Beside each bearing of a conveyor's drive pulley, a screw must push against the bearing's housing, to square the pulley and hold it against the pull. Design the piece that carries this screw; 600 a year.

- It sits on the outside of a 3 mm steel frame plate, which has two 9 mm holes, 40 mm apart, one above and one below the shaft's height, 82 mm from the shaft. Bolts can come only from inside.
- The housing's flange is 16 mm thick on the plate, and its edge is 58.5 mm from the shaft.
- The screw is an M10, parallel to the plate, at the shaft's height, locked by a jam nut.
- It pushes with 2.4 kN in running, and 4.9 kN at starting.
- Dry, indoors.

A folded lug would give an M10 thread only a few turns, so I use a solid block of S235, sawn from flat bar, then drilled and tapped in a jig.

The screw runs 12 mm above the plate and so meets the 16 mm flange. It has 19 mm of thread, the block's full width. The block is 22.2 mm thick, which leaves metal all round that hole.

Two M8 threads, 40 mm apart, take bolts from inside the frame. The block is 64 mm high, 12 mm beyond each bolt's axis.

At starting, 4.9 kN at 12 mm tips the block with 59 N m. About its edge, 9.5 mm from the bolts, that pulls each bolt with 3.1 kN, or 85 MPa in an M8. The block ends 14 mm short of the housing, room for the screw to adjust.

CAD program (CadQuery, mm):

```python
"""Jack block. Bolted behind a drive bearing; its screw squares the pulley and takes the belt's pull.

It lies on its back here: y points up, from the shaft's height, and z outward from the frame plate.
"""

import cadquery as cq

INCH = 25.4
JACK_T, JACK_W, JACK_H, JACK_BOLTS, JACK_RISE = 0.875 * INCH, 0.75 * INCH, 64, 40, 12

result = (
    cq.Workplane("XY")
    .box(JACK_W, JACK_H, JACK_T, centered=(True, True, False))
    .cut(
        cq.Workplane("XY")
        .pushPoints([(0, -JACK_BOLTS / 2), (0, JACK_BOLTS / 2)])
        .circle(8 / 2)  # tapped M8
        .extrude(JACK_T)
    )
    .cut(
        cq.Workplane("YZ", origin=(0, 0, JACK_RISE))
        .circle(10 / 2)  # tapped M10
        .extrude(JACK_W / 2, both=True)
    )
)
```
